- Carries the swinging end of a robot's counterbalance cylinder, standing out from the column's side.
- Datum: the column's faced pad, 87 mm across at the pin.
- Column: a 50 mm bore, 62 mm deep, with two M12 threads in its floor, 28 mm apart.
- Bearing: 50 bore, 80 outside, 40 wide, from 27 to 67 mm out. Its inner ring is 59.6 mm across at the face.
- The cylinder's eye begins 9 mm out; up to the bearing its bore is 72 mm.
- A cap beyond the bearing takes two M12 bolts that reach the column's threads and clamp with 140 kN in all.
- Load: up to 40.5 kN across the pin at 47 mm, in a direction that swings with the cylinder.
- No play may develop over years of three-shift work.
- 1,500 a year.

The load bends the pin with 40.5 kN × 47 mm = 1.9 kN m. A plain pin would work loose in its bore, so this one has an 84 mm collar, 7 mm thick, that the bolts press onto the column's pad. The collar lifts at 140 kN × (42² + 25²)/(4 × 42) mm = 2.0 kN m. That is a small margin, but the pad ends only 1.5 mm outside the collar. Should it lift, the shank, with its two bolt holes, sees about 190 MPa, which 42CrMo4 bears easily.

From the collar a 68 mm neck passes the eye's bore with 2 mm of room, then a 60 mm shoulder meets only the bearing's inner ring. The journal ends 0.5 mm short of the bearing, so the cap clamps the ring and not the pin.

The pin is turned, drilled through twice at 13.5 mm, and ground on journal and shank. The shank is 0.05 mm over 50, for a press fit.

CAD program (CadQuery, mm):

```python
"""Pivot pin. Z points out from the column, whose faced pad lies at Z = 228."""

import cadquery as cq

LEAD = 0.5
CLEAR = {3: 3.4, 4: 4.5, 5: 5.5, 6: 6.6, 8: 9, 10: 11, 12: 13.5, 16: 17.5, 20: 22, 24: 25}

TAIL_Z = 228
PIVOT_D = 50
PIVOT_DEPTH = 60
PIVOT_SCREWS, PIVOT_M = [(0, 14), (0, -14)], 12  # the cap's bolts pass through the pin into its seat's floor
CYLINDER_Z = 275
PIVOT_END = CYLINDER_Z + 19.5
PIVOT_SHANK_R, PIVOT_COLLAR_R = (PIVOT_D + 0.05) / 2, 42  # the shank is ground to s6

# (radius, z), with the chamfers drawn in
PIVOT_PIN = [
    (0, TAIL_Z - PIVOT_DEPTH),
    (PIVOT_SHANK_R - 1, TAIL_Z - PIVOT_DEPTH),
    (PIVOT_SHANK_R, TAIL_Z - PIVOT_DEPTH + 1),
    (PIVOT_SHANK_R, TAIL_Z),
    (PIVOT_COLLAR_R - LEAD, TAIL_Z),
    (PIVOT_COLLAR_R, TAIL_Z + LEAD),
    (PIVOT_COLLAR_R, TAIL_Z + 7 - LEAD),
    (PIVOT_COLLAR_R - LEAD, TAIL_Z + 7),
    (34 + 1, TAIL_Z + 7),
    (34, TAIL_Z + 7 + 1),
    (34, CYLINDER_Z - 23 - LEAD),
    (34 - LEAD, CYLINDER_Z - 23),
    (30, CYLINDER_Z - 23),
    (30, CYLINDER_Z - 20),
    (PIVOT_D / 2, CYLINDER_Z - 20),
    (PIVOT_D / 2, PIVOT_END - 1),
    (PIVOT_D / 2 - 1, PIVOT_END),
    (0, PIVOT_END),
]

result = (
    cq.Workplane("XZ")
    .polyline(PIVOT_PIN)
    .close()
    .revolve(360, (0, 0, 0), (0, 1, 0))
    .faces(">Z")
    .workplane(origin=(0, 0, PIVOT_END))
    .pushPoints(PIVOT_SCREWS)
    .hole(CLEAR[PIVOT_M])
)
```
